A machine column has a square opening of 244 mm in its flat roof, with 25 mm corner radii, through which a spindle is hoisted out for repair. We need the lid for it, 40 a year. The roof has four tapped M6 holes on a 276 mm square about the same centre. The lid keeps falling workshop dust and dropped tools out of the drive below, carries no working load, and one person on a ladder must be able to lift it off.

A flat plate does this job, so I cut it by laser from 3 mm S235 and paint it. No bend or frame is needed, because the lid lies on the roof all round.

It is 300 mm square. That laps the 244 mm opening by 28 mm on each side and leaves 12 mm from the screw centres to the edge. Four 6.6 mm holes on the 276 mm square take the M6 screws with some play, so lid and roof need no matching. The corners are rounded to 4 mm for the hands that lift it.

At 300 x 300 x 3 mm it weighs 2.1 kg, which one hand can hold on a ladder. I leave out a gasket: the lid has to stop falling dust, not hold pressure.

The model, in OpenSCAD:

```openscad
// Top hatch, drawn in its place on the machine. The origin lies on the floor, midway between the column's front edges;
// the opening's centre is WHEEL_Y behind it, and the roof's upper face COL_Z above it.

$fn = 96;

COL_Z = 2600;
WHEEL_Y = 175;
CLEAR_M6 = 6.6;

TOP_HATCH = 300;
TOP_HATCH_T = 3;
TOP_HATCH_R = 4;
TOP_HATCH_SCREWS = TOP_HATCH / 2 - 12;

eps = 0.01;

module oblong(size, r) {
    offset(r) offset(delta = -r) square(size, center = true);
}

// Clearance holes for a pattern
module clearance() {
    for (x = [-1, 1], y = [-1, 1])
        translate([x * TOP_HATCH_SCREWS, y * TOP_HATCH_SCREWS, -eps])
            cylinder(d = CLEAR_M6, h = TOP_HATCH_T + 2 * eps);
}

translate([0, WHEEL_Y, COL_Z])
    difference() {
        linear_extrude(TOP_HATCH_T) oblong([TOP_HATCH, TOP_HATCH], TOP_HATCH_R);
        clearance();
    }
```
